Three stepped planet gears in a mower's wheel hub need a fixed carrier. It sits on the standing axle and takes the gears' reaction.

Datum: the outer face of the axle's collar, positive outward, in mm.
- Axle: 18 mm seat from 0 to 6, with a flat 7.5 from the centre. The collar behind it is 20 across.
- Planet pins: 4 mm, hardened, with heads 1 mm high, on a 33.6 radius, 120 degrees apart, one in line with the flat.
- Pinions start at -1.9 and reach in to a radius of 27.7. The large gears start at 7.
- The motor's sun gear, 20.8 across, turns about the axle from 6.6 outward.
- Ring gear from -1 outward, inside radius 37.9.
- The hub cover turns close by: a bearing housing 36 across, ending at -1.5, and a floor at -8 out to radius 42.9.

Peak reaction is 10.5 N m, in grease. Two per mower, 60,000 a year.

Per pin the reaction is 10.5 / (3 x 0.0336) = 104 N. The stress is low and the shape is flat with straight walls, so pressed and sintered steel fits the 60,000 a year.

The pins must be held behind the ring gear, but the bearing housing is in the way there. So the hub, 47 mm across, is hollowed to 39 mm and reaches back over the housing. Three arms, 15 mm wide and 4 mm thick, spread from it between -6 and -2. That leaves 1 mm to the ring gear, and 1 mm between the pin heads and the cover's floor. In its plane each arm sees 104 N x 10 mm / 150 mm³ = 7 MPa.

The hub ends at 6, 1 mm short of the large gears and 0.6 mm short of the sun gear. The bore is broached to 17.97 mm with its flat, a press fit on the axle. The pin seats are reamed to 3.99 mm from that bore, because they set the gears' centres.

CAD program (build123d, mm):

```python
"""Planet carrier. z runs outward along the axle, and the outer face of the axle's collar lies at z = 158."""

import math
from build123d import *

COLLAR_X = (156.5, 158)
GEAR_SEAT = (18, 7.5, 164)
MODULE = 0.8
PLANETS = 3
SUN_TEETH = 24
PLANET_TEETH = 60
ARMS_X = (152, 156)
CARRIER_HUB, CARRIER_RECESS, CARRIER_ARM = 47, 39, 15
PLANET_PIN = (4, 6, 1)


def tan(degrees):
    return math.tan(math.radians(degrees))


def polar(radius, count, start=0, at=(0, 0)):
    return [(at[0] + radius * math.cos(a), at[1] + radius * math.sin(a)) for a in (math.radians(start + k * 360 / count) for k in range(count))]


def oblong(width, length, radius=0, at=(0, 0)):
    return [(at[0] + s * width / 2, at[1] + k * length / 2, radius) for s, k in ((1, -1), (1, 1), (-1, 1), (-1, -1))]


def span(x0, x1, y0, y1, radius=0):
    return oblong(abs(x1 - x0), abs(y1 - y0), radius, ((x0 + x1) / 2, (y0 + y1) / 2))


def outline(corners, inset=0.0, z=0.0):
    """A closed wire through corners (x, y, radius), moved inward by inset."""
    if sum(a[0] * b[1] - b[0] * a[1] for a, b in zip(corners, [*corners[1:], corners[0]])) < 0:
        corners = corners[::-1]
    points, bends = [Vector(c[0], c[1], z) for c in corners], []
    for k, corner in enumerate(corners):
        u, v = (points[k] - points[k - 1]).normalized(), (points[(k + 1) % len(points)] - points[k]).normalized()
        left, turn = Vector(-u.Y - v.Y, u.X + v.X), math.atan2(u.cross(v).Z, u.dot(v))
        p = points[k] + left * (inset / (1 + u.dot(v)))
        r = max(corner[2] - math.copysign(1, turn) * inset, 0.4) if corner[2:] and corner[2] else 0
        reach = r * math.tan(abs(turn) / 2)
        bends.append((p - u * reach, p + left.normalized() * math.copysign(r / math.cos(turn / 2) - r, turn), p + v * reach, r))
    edges = []
    for (a, m, b, r), following in zip(bends, [*bends[1:], bends[0]]):
        if r:
            edges.append(Edge.make_three_point_arc(a, m, b))
        edges.append(Edge.make_line(b, following[0]))
    return Wire(edges)


def block(corners, z0, z1, draft=0.0, inset=0.0):
    """A prism that has the outline at z0 and narrows toward z1 by the draft."""
    face, rise = Face(outline(corners, inset)), (0, 0, abs(z1 - z0))
    solid = Solid.extrude_taper(face, rise, draft) if draft else Solid.extrude(face, rise)
    return Pos(0, 0, z0) * (solid if z1 > z0 else solid.mirror(Plane.XY))


def post(at, d, z0, z1, draft=0.0):
    """A round post or hole from z0 to z1: d across at z1, wider toward z0 by the draft."""
    base, length = Plane((at[0], at[1], z0), z_dir=(0, 0, z1 - z0)), abs(z1 - z0)
    return Solid.make_cone(d / 2 + length * tan(draft), d / 2, length, base) if draft else Solid.make_cylinder(d / 2, length, base)


PLANET_R = MODULE * (SUN_TEETH + PLANET_TEETH) / 2
PLANET_PINS = polar(PLANET_R, PLANETS)
CARRIER_BORE = (GEAR_SEAT[0] - 0.03, GEAR_SEAT[1])
PIN_SEAT = PLANET_PIN[0] - 0.01
PIN_CORE = 3.2


def flatted(d, flat, z0, z1, draft=0.0):
    """A round with one flat, which widens from z0 by the draft."""
    return post((0, 0), d, z1, z0, draft) & block(span(-d, flat + (z1 + 1 - z0) * tan(draft), -d, d), z1 + 1, z0 - 1, draft)


machined = True

(back, face), (d, flat), less = ARMS_X, CARRIER_BORE, 0 if machined else 0.4
with BuildPart() as carrier:
    with BuildSketch(Plane.XY.offset(back)):
        Circle(CARRIER_HUB / 2)
        with PolarLocations(PLANET_R / 2, PLANETS):
            SlotCenterToCenter(PLANET_R, CARRIER_ARM)
    extrude(amount=face - back)
    add(post((0, 0), CARRIER_HUB, face, GEAR_SEAT[2]))
    add([post((0, 0), CARRIER_RECESS, back - 1, COLLAR_X[1]), flatted(d - less, flat - less / 2, back, GEAR_SEAT[2] + 1), *(post(at, PIN_SEAT if machined else PIN_CORE, back - 1, face + 1) for at in PLANET_PINS)], mode=Mode.SUBTRACT)

result = carrier.part
```
